This is the fixed foot of a floor-mounted robot arm; 300 a year. Heights are from the floor, and x runs forward from the upright turning axis.

- Floor: four M16 bolts on a 300 mm square, and two Ø8 locating pins, 166 to the left and right of the axis.
- Reducer: fixed Ø150 spigot, face at 238, nine M10 on Ø124 tightened from below, Ø8 locating pin at x = −62. Its turning case, Ø182, starts at 244 and its turning flange, Ø222, starts at 268; the turret starts at 273. A cable tube's flange, Ø90 and 6 thick, hangs under the fixed face.
- Grease leaves the reducer's face through a Ø6 hole at radius 62, 100° from the front toward the left, and must reach a plug outside.
- Connector plate: 168 × 176, centred at x = −232 and height 107, eight M5 round a 150 × 158 rectangle. A Ø38 harness runs from it up the axis.
- User's stop: seat at x = −182, height 244, with M12 and two Ø8 dowels 38 apart.
- Earth: an M6 stud on the right, at x = −193 and height 167, on a bare land 12 wide. The connector's earth wire joins it inside.
- Zero: a 5 mm key on the left fits a slot in the turret's underside and one in the base's rim, each 3 deep.
- Loads: 2300 N m tilt in emergency stops, about 6900 once in a crash; 1225 N m torque.

The base stands still, so mass does no harm, and cast iron gives a stiff, cheap body. At 300 a year a sand pattern with one core forms the hollow inside.

A cone narrows from Ø305 at the foot to Ø246 under the neck, with walls of 9 to 10 mm. Ribs, 16 mm thick at the root, carry the tilt into a 360 mm square foot, 19 mm thick. In a crash over a side two anchors share 6900 / 0.3 = 23 kN, or 11.5 kN each. Over a corner one anchor may take 6900 / 0.424 = 16.3 kN, and each must hold that in the floor.

The deck is 19 mm thick under the reducer. Its underside is faced so that the nine screw heads sit flat. The neck's Ø226 bore leaves 2 mm round the turning flange.

A box at the rear carries the connector plate and lets the harness turn up inside. A post on the box carries the stop's seat. The grease runs through a cross-drilling in the deck to a plug in the neck.

The model, in FreeCAD:

```python
"""Base."""

import math
import FreeCAD as App
import Part
from FreeCAD import Vector

STOCK = 2
BLEND = 3
LEAD_IN = 0.5
EDGE = 0.4  # the castings' cut edges and the mouths of their holes are broken so far where a hand meets them
DIP = 1  # the chamfer mill's point runs so far beside and under the chamfer that it cuts
PITCH = {3: 0.5, 4: 0.7, 5: 0.8, 6: 1, 8: 1.25, 10: 1.5, 12: 1.75}
CLEAR = {3: 3.4, 4: 4.5, 5: 5.5, 6: 6.6, 8: 9, 10: 11}
THREAD = {3: 8, 4: 12, 5: 10, 6: 13, 8: 19, 12: 24}  # tapped depth of blind holes
DOWEL_D = 8
DOWEL_L = 16
ZERO_SLOT_W = 5
ZERO_SLOT_DEPTH = 3
J1_OUTPUT = 150  # cycloidal reducer, hollow, size 50C, 32.54 to 1, 490 N m
FOOT, FOOT_T, FOOT_R = 360, 19, 12
ANCHOR_SQUARE, ANCHOR_D = 300, 18  # for M16
ANCHOR_SPOT, ANCHOR_SPOT_DEPTH = 40, 2
CONE_D, LEDGE_D, LEDGE_Z, NECK_D, NECK_TOP, BASE_WALL = 305, 246, 200, 240, 271, 9
RIB_ANGLES, RIB_TOP, RIB_REACH, RIB_T = (30, 60), 112, 198, 16
BOX_BACK, BOX_W, BOX_LOW, BOX_TOP = -232, 186, 16, 198
POST_X, POST_D, POST_TOP = -182, 60, 244
POST_DOWELS = 38  # they key the user's J1 stop
DRAIN_ANGLE = 100
DRAIN_D = 6
DRAIN_Z = 229
EARTH_X = -193
EARTH_Z = 167
EARTH_SPOT = 3.5
EARTH_LAND = 12
DECK_LOW, DECK_TOP, DECK_HOLE, DECK_FACING, NECK_BORE, J1_FACE, J1_BOLT_PCD = 219, 241, 94, 146, 226, 238, 124
HATCH_W, HATCH_H, HATCH_Z = 132, 138, 107
PANEL_W = 168
PANEL_H = 176
PANEL_RIM = 9

UP, DOWN, BACK, NEAR = Vector(0, 0, 1), Vector(0, 0, -1), Vector(-1, 0, 0), Vector(0, -1, 0)


def polar(radius, angle, z=0):
    return Vector(radius * math.cos(math.radians(angle)), radius * math.sin(math.radians(angle)), z)


def circle_of(count, pcd, z=0):
    return [polar(pcd / 2, 360 * k / count, z) for k in range(count)]


def corners_of(width, height, z=0):
    return [Vector(a * width / 2, b * height / 2, z) for a, b in ((1, 1), (-1, 1), (-1, -1), (1, -1))]


def put(shape, points, way=UP):
    """Copies of the shape at the points, with its z axis turned that way."""
    turn = App.Rotation(UP, way)
    return [shape.transformed(App.Placement(point, turn).toMatrix()) for point in points]


FOOT_BORE, POST_FACE_D = CONE_D - 34, POST_D - 3
BASE_DOWELS = [Vector(0, side * (FOOT / 2 - 14), 0) for side in (1, -1)]
PANEL_POINTS = [Vector(BOX_BACK, a * (PANEL_W / 2 - PANEL_RIM), HATCH_Z + b * (PANEL_H / 2 - PANEL_RIM))
                for a in (-1, 0, 1) for b in (-1, 0, 1) if a or b]
POST_DOWEL_HOLES = [Vector(POST_X, side * POST_DOWELS / 2, POST_TOP) for side in (1, -1)]
DRAIN_L = (NECK_D - J1_BOLT_PCD + DRAIN_D) / 2
EARTH_HOLE = Vector(EARTH_X, EARTH_SPOT - BOX_W / 2, EARTH_Z)
BOX_INSIDE = BOX_W / 2 - BASE_WALL - 2


def half_section(rows):
    """Radius and height of each corner, with the chamfers drawn."""
    points = []
    for k, row in enumerate(rows):
        here = Vector(row[0] / 2, 0, row[1])
        if len(row) > 2:
            for other in (rows[k - 1], rows[(k + 1) % len(rows)]):
                way = (Vector(other[0] / 2, 0, other[1]) - here).normalize()
                points.append(here + way * row[2])
        else:
            points.append(here)
    return points


def revolved(rows):
    points = half_section(rows)
    return Part.Face(Part.makePolygon(points + points[:1])).revolve(Vector(0, 0, 0), UP, 360)


def rod(d, low, high, tip=None):
    return revolved([(0, low), (d, low), (d if tip is None else tip, high), (0, high)])


def sleeve(bore, d, low, high):
    return revolved([(bore, low), (d, low), (d, high), (bore, high)])


def plain(d, depth, above=1):
    return rod(d, -depth, above)


def seat(d, depth, lead_in=LEAD_IN, above=1):
    """A bore with its lead-in."""
    return revolved([(0, -depth), (d, -depth), (d, -lead_in), (d + 2 * lead_in, 0), (d + 2 * lead_in, above), (0, above)])


def hole_break(d):
    """Breaks the edge of a hole."""
    return seat(d, 2 * EDGE, EDGE)


def boss_break(d):
    """Breaks the edge of a round boss."""
    return revolved([(d - 4 * EDGE, EDGE), (d + 2 * EDGE, EDGE), (d + 2 * EDGE, -2 * EDGE)])


def tapped(d, depth=None):
    """A blind thread, drilled two pitches deeper."""
    depth, core = depth or THREAD[d], round(d - PITCH[d] + 0.01, 1)
    drilled = depth + 2 * PITCH[d]
    return revolved([(0, -drilled - core / 2 * math.tan(math.radians(20))), (core, -drilled), (core, -depth), (d, -depth), (d, 1), (0, 1)])


def reamed(d, depth):
    return revolved([(0, -depth - 1 - (d - 0.2) / 2 * math.tan(math.radians(20))), (d - 0.2, -depth - 1), (d - 0.2, -depth), (d, -depth), (d, 1), (0, 1)])


def oblong(width, height, radius, x=0, y=0, z=0):
    """The outline of a rectangle with rounded corners."""
    centres = corners_of(width - 2 * radius, height - 2 * radius, z)
    arcs = [Part.makeCircle(radius, centre + Vector(x, y, 0), UP, 90 * k, 90 * k + 90) for k, centre in enumerate(centres)]
    edges = []
    for k, arc in enumerate(arcs):
        edges += [Part.makeLine(arcs[k - 1].Vertexes[-1].Point, arc.Vertexes[0].Point), arc]
    return Part.Wire(edges)


def prism(width, height, radius, low, high, taper=0, x=0):
    """The oblong, drawn at height low and narrowing toward high by the draft."""
    if not taper:
        return Part.Face(oblong(width, height, radius, x, 0, low)).extrude(Vector(0, 0, high - low))
    inset = abs(high - low) * math.tan(math.radians(taper))
    return Part.makeLoft([oblong(width, height, radius, x, 0, low),
                          oblong(width - 2 * inset, height - 2 * inset, radius - inset, x, 0, high)], True, True)


def softened(body, high, radius):
    """Rounds the edges of the face at height high."""
    return body.makeFillet(radius, [e for e in body.Edges if e.CenterOfMass.z > high - 0.01])


def blended(body, features, radius):
    """Adds the features and fillets the inside corners that they make."""
    joined = body.fuse(features)
    before = Part.makeCompound([e for shape in [body] + features for e in shape.Edges])
    inside = []
    for e in joined.Edges:
        middle = Part.Vertex(e.valueAt((e.FirstParameter + e.LastParameter) / 2))
        if before.distToShape(middle)[0] > 0.001:
            inside.append(e)
    return joined.makeFillet(radius, inside)


def base_casting():
    foot = prism(FOOT, FOOT, FOOT_R, BOX_LOW, -STOCK, 2).fuse(prism(FOOT, FOOT, FOOT_R, BOX_LOW, FOOT_T, 30))
    cone = revolved([(0, BOX_LOW), (CONE_D, BOX_LOW), (LEDGE_D + 1, LEDGE_Z), (LEDGE_D, LEDGE_Z), (NECK_D + 3, NECK_TOP + STOCK), (NECK_BORE - 4, NECK_TOP + STOCK),
                     (NECK_BORE - 7, DECK_TOP + STOCK), (0, DECK_TOP + STOCK)])
    box_end, box_front = BOX_BACK - 5.5, -40
    box = prism(box_front - box_end, BOX_W, 8, BOX_LOW, BOX_TOP, 1, (box_front + box_end) / 2)
    rib = Part.makeLoft([oblong(RIB_REACH - 120, RIB_T, 5, (RIB_REACH + 120) / 2, 0, FOOT_T - 1),
                         oblong(22, RIB_T - 4, 4, 131, 0, RIB_TOP)], True, True)
    ribs = [rib.rotated(Vector(0, 0, 0), UP, quarter + angle) for quarter in range(0, 360, 90) for angle in RIB_ANGLES]
    body = blended(foot, [cone, softened(box, BOX_TOP, 4)] + ribs, BLEND)
    web = Part.makeLoft([oblong(22, 120, 8, POST_X, 0, BOX_TOP - 1), oblong(16, 66, 6, POST_X, 0, POST_TOP - 2)], True, True)
    post = rod(POST_D, -1, POST_TOP + STOCK - BOX_TOP, POST_FACE_D)  # seat for a J1 stop, which the user may add
    return blended(body, [web] + put(post, [Vector(POST_X, 0, BOX_TOP)]), BLEND)


def base_room():
    inner = LEDGE_D - 2 * BASE_WALL
    room = revolved([(0, -STOCK), (FOOT_BORE, -STOCK), (FOOT_BORE + 2, BOX_LOW), (CONE_D - 2 * BASE_WALL - 2, FOOT_T + 5), (inner, LEDGE_Z - 6), (inner - 8, DECK_LOW - STOCK, 6),
                     (DECK_HOLE, DECK_LOW - STOCK), (DECK_HOLE, DECK_TOP + STOCK), (0, DECK_TOP + STOCK)])
    length = -BOX_BACK - 74
    box = softened(prism(BOX_TOP - BOX_LOW - 2 * BASE_WALL, 2 * BOX_INSIDE, 10, 0, length), length, 4)
    hatch = prism(HATCH_H, HATCH_W, 10, -20, 6)
    return room.fuse(put(box, [Vector(-60, 0, HATCH_Z)], BACK) + put(hatch, [Vector(BOX_BACK, 0, HATCH_Z)], BACK)).removeSplitter()


base = base_casting().cut(base_room())
base = base.common(Part.makeBox(500, 400, NECK_TOP, Vector(BOX_BACK, -200, 0)))

# outline of the foot's underside
outline = [e for e in base.Edges
           if e.BoundBox.ZMax < 0.01 and max(abs(e.CenterOfMass.x), abs(e.CenterOfMass.y)) > 150]
base = base.makeChamfer(EDGE, outline)
base = base.cut(put(hole_break(FOOT_BORE), [Vector(0, 0, 0)], DOWN))

# lower edge of the panel's seat, which ends in the box's rounded corners
reach = BOX_W / 2 - 8 + math.sqrt(8 ** 2 - (8 - 5.5) ** 2)
vee = [Vector(BOX_BACK + DIP + EDGE, -reach, BOX_LOW - DIP),
       Vector(BOX_BACK - EDGE, -reach, BOX_LOW - 2 * (DIP + EDGE)),
       Vector(BOX_BACK - EDGE, -reach, BOX_LOW + 2 * EDGE)]
base = base.cut(Part.Face(Part.makePolygon(vee + vee[:1])).extrude(Vector(0, 2 * reach, 0)))

# neck and deck
base = base.cut(put(sleeve(NECK_D, LEDGE_D + 20, 0, NECK_TOP), [Vector(0, 0, LEDGE_Z)]))
base = base.cut(put(plain(NECK_BORE, NECK_TOP - DECK_TOP), [Vector(0, 0, NECK_TOP)]))
base = base.cut(put(seat(J1_OUTPUT + 0.02, DECK_TOP - J1_FACE), [Vector(0, 0, DECK_TOP)]))
base = base.cut(put(plain(DECK_FACING, 0, STOCK + 1), [Vector(0, 0, DECK_LOW)], DOWN))
base = base.cut(put(plain(CLEAR[10], DECK_TOP - DECK_LOW), circle_of(9, J1_BOLT_PCD, DECK_LOW), DOWN))
base = base.cut(put(reamed(DOWEL_D, DOWEL_L / 2), [Vector(-J1_BOLT_PCD / 2, 0, J1_FACE)]))

# foot
anchors = corners_of(ANCHOR_SQUARE, ANCHOR_SQUARE, FOOT_T)
base = base.cut(put(plain(ANCHOR_D, FOOT_T + 1).fuse(plain(ANCHOR_SPOT, ANCHOR_SPOT_DEPTH)), anchors))
base = base.cut(put(hole_break(ANCHOR_SPOT), anchors))
base = base.cut(put(hole_break(ANCHOR_D), corners_of(ANCHOR_SQUARE, ANCHOR_SQUARE, FOOT_T - ANCHOR_SPOT_DEPTH)))
base = base.cut(put(hole_break(ANCHOR_D), corners_of(ANCHOR_SQUARE, ANCHOR_SQUARE), DOWN))
base = base.cut(put(reamed(DOWEL_D, 10).fuse(hole_break(DOWEL_D)), BASE_DOWELS, DOWN))

# post
post_face = [Vector(POST_X, 0, POST_TOP)]
base = base.cut(put(plain(POST_D + 2, 0, STOCK + 1), post_face))
base = base.cut(put(boss_break(POST_FACE_D), post_face))
base = base.cut(put(tapped(12).fuse(hole_break(12)), post_face))
base = base.cut(put(reamed(DOWEL_D, DOWEL_L / 2).fuse(hole_break(DOWEL_D)), POST_DOWEL_HOLES))

# zero slot, which runs outward along y
slot_inner, slot_outer = NECK_BORE / 2 - 4, NECK_D / 2 + 4
base = base.cut(Part.makeBox(ZERO_SLOT_W, slot_outer - slot_inner, ZERO_SLOT_DEPTH + 1,
                             Vector(-ZERO_SLOT_W / 2, slot_inner, NECK_TOP - ZERO_SLOT_DEPTH)))

# drain
base = base.cut(put(plain(DRAIN_D, J1_FACE - DRAIN_Z), [polar(J1_BOLT_PCD / 2, DRAIN_ANGLE, J1_FACE)]))
drain = revolved([(0, -DRAIN_L - 2.7), (9, -DRAIN_L), (9, -12), (10, -12), (10, 1), (0, 1)])
base = base.cut(put(drain, [polar(NECK_D / 2 - 0.2, DRAIN_ANGLE, DRAIN_Z)], polar(1, DRAIN_ANGLE)))

# panel and earth
base = base.cut(put(plain(5, 15), PANEL_POINTS, BACK))
earth_land = prism(EARTH_LAND + 19.05, 30, 19.05 / 2, -EARTH_LAND / 2, BOX_TOP - EARTH_Z)
base = base.cut(put(earth_land, [EARTH_HOLE - Vector(0, 15, 0)]))
base = base.cut(put(plain(6, 10), [EARTH_HOLE], NEAR))

result = base.removeSplitter()
Part.show(result)
```
